- Fixed ring behind a graduated dial on a bench tool grinder. It carries the dial's screw and bears the mark that the dial is read against.
- Needed: 1,000 a year.
- Datum: the flat outer end face of the iron housing. The wall is 9 mm thick, can be tapped, and has a 20 mm bore on the screw's axis.
- Screw: its 9.96 mm steel shaft turns in the ring.
- Inside: a bronze thrust plate, 18 mm across, bears on the ring 3 mm inside the datum.
- Outside: the dial, 39 mm across with 50 divisions, turns 10.05 mm outside the datum. Nothing may stand out into it.
- The operator reads the mark from the front and above, 45 degrees up from level.
- The screw pushes or pulls with up to 200 N by hand.

One ring centres the screw, takes its thrust both ways and carries the reading mark. It is turned from free-cutting steel bar. Spigot and bearing are cut in one chucking, so the screw runs true to the housing bore. Satin chrome protects the ring and keeps the mark readable.

- **Spigot:** 19.96 mm across and 3 mm long, which brings its end to the thrust plate. A groove at its root lets the flange seat flat.
- **Bearing:** the 10 mm hole runs through all 13 mm, spigot included, so the shaft is guided over more than its own diameter.
- **Flange:** 39 mm across, level with the dial, so that mark and divisions meet on one surface.
- **Screws:** two M4, 29 mm apart. An outward push of 200 N puts 100 N on each. The counterbores are 5 mm deep and sink the 4 mm heads 1 mm below the dial's path.
- **Mark:** one line at 45 degrees, from the dial's edge to 4.5 mm behind it.

CAD program (OpenSCAD, mm):

```openscad
// Quill marking ring.
// z runs outward along the screw's axis; the housing's end face, the datum, lies at z = END_X.
// +x points level toward the operator, and +y up.

$fn = 96;

CLEAR_4 = 4.5;
COUNTERBORE_4 = 7.5;
RUN = 0.04;
LEAD_IN = 0.5;
UNDERCUT_DEPTH = 0.3;
TICK_CUTTER = 1;
TICK_DEPTH = 0.2;
TICK_L = 4.5;
END_X = 176;
QUILL_SHAFT_D = 10;
QUILL_SPIGOT_D = 20;
QUILL_SPIGOT_X = 173;
QUILL_RING_HOLES = 29;
QUILL_DIAL_D = 39;
QUILL_DIAL_X = 186;
edge = 0.4;
eps = 0.01;

// The ring and its spigot, with outer edges broken, an undercut and a bore with lead-ins.
module ring() {
    bore = QUILL_SHAFT_D / 2;
    spigot = (QUILL_SPIGOT_D - RUN) / 2;
    r = QUILL_DIAL_D / 2;
    rotate_extrude()
        polygon([
            [bore + LEAD_IN, QUILL_SPIGOT_X],
            [spigot - edge, QUILL_SPIGOT_X],
            [spigot, QUILL_SPIGOT_X + edge],
            [spigot, END_X - 1],
            [spigot - UNDERCUT_DEPTH, END_X - 1],
            [spigot - UNDERCUT_DEPTH, END_X],
            [r - edge, END_X],
            [r, END_X + edge],
            [r, QUILL_DIAL_X - edge],
            [r - edge, QUILL_DIAL_X],
            [bore + LEAD_IN, QUILL_DIAL_X],
            [bore, QUILL_DIAL_X - LEAD_IN],
            [bore, QUILL_SPIGOT_X + LEAD_IN]
        ]);
}

// A counterbored screw hole through the ring.
module screw_hole() {
    translate([0, 0, END_X - eps])
        cylinder(d = CLEAR_4, h = QUILL_DIAL_X - END_X + 2 * eps);
    translate([0, 0, QUILL_DIAL_X - 5])
        cylinder(d = COUNTERBORE_4, h = 5 + eps);
}

// A graduation engraved along a rim of diameter d, from its edge at z.
module tick(d, z, angle) {
    rotate([0, 0, angle])
        translate([(d + TICK_CUTTER) / 2 - TICK_DEPTH, 0, z])
            cylinder(d = TICK_CUTTER, h = 2 * TICK_L, center = true);
}

difference() {
    ring();
    for (side = [-1, 1])
        translate([side * QUILL_RING_HOLES / 2, 0, 0])
            screw_hole();
    tick(QUILL_DIAL_D, QUILL_DIAL_X, 45);
}
```
